- Gives a sponge gasket a flat seat round the rear opening of a bath, under a removable pump head.
- Datum: the pump's axis, on top of the deck; x right, y rearward, in mm.
- Below: a deck of 1.21 sheet. Its opening reaches x = ±73.4, y = −73 and y = 78.9.
- Above: the gasket, 167 square outside and 137 square inside, with inner corners of radius 20. It presses with about 0.04 MPa (estimate).
- Four M4 screws at (±78, ±78) pass through from the head to nuts under the deck.
- The lid's rear lip ends at y = −96. An earthing spring passes at 85.3 behind the axis, or beside it when the head is turned a quarter.
- It must come off without tools once the head is lifted.
- Hot water and glycol vapour, up to 90 °C. 2,000 a year.

Laid straight on the deck, the gasket would have only 83.5 − 78.9 = 4.6 mm to seal on at the rear, and would hang over the tank's mouth. This frame carries it across that edge over its full 15 mm.

It is a flat ring, laser cut from 304, which withstands the vapour. Its opening is the gasket's own, 137 mm square with 20 mm corners, so no sponge lies unsupported.

I use 2.66 mm sheet. Stiffness grows with the cube of thickness, so the frame is about ten times as stiff as the 1.21 mm deck, and the gasket's seat does not follow the deck's unevenness.

Outside it is 170 mm wide and ends 85 mm behind the axis, just inside the earthing spring. In front it reaches y = −95 and so leaves 1 mm to the lid's lip.

The four 4.5 mm holes only locate it. The head's screws clamp it, and it lifts off for cleaning.

The model, in build123d:

```python
"""Bridge frame."""

from build123d import *

SIDES = (1, -1)
THICK = 2.66
CLEAR = {3: 3.4, 3.5: 3.8, 4: 4.5, 6: 6.6}
TANK_W = 137
LID_Y = -97.5
LID_L = 135
LID_LIP_L = 7
PUMP_Y = 73
BRIDGE_FRAME_W = 170
BRIDGE_R = 5
THUMB_PITCH = 156
THUMBS = [(sx * THUMB_PITCH / 2, sy * THUMB_PITCH / 2) for sy in SIDES for sx in SIDES]
BRIDGE_OPENING = (TANK_W, TANK_W, 20)


def pins(points, d, z0, z1, plane=Plane.XY, mode=Mode.ADD):
    """Cylinders at points of a plane, from z0 to z1 along its normal."""
    with Locations(*[plane.location * Pos(*p, (z0 + z1) / 2) for p in points]):
        Cylinder(d / 2, abs(z1 - z0), mode=mode)


def holes(points, d, z0, z1, plane=Plane.XY):
    pins(points, d, z0, z1, plane, Mode.SUBTRACT)


front, rear = LID_Y + LID_L / 2 + LID_LIP_L + 1 - PUMP_Y, BRIDGE_FRAME_W / 2
with BuildPart() as frame:
    with BuildSketch():
        with Locations((0, (front + rear) / 2)):
            RectangleRounded(2 * rear, rear - front, BRIDGE_R)
        RectangleRounded(*BRIDGE_OPENING, mode=Mode.SUBTRACT)
    extrude(amount=THICK)
    holes(THUMBS, CLEAR[4], 0, THICK)

result = frame.part
```
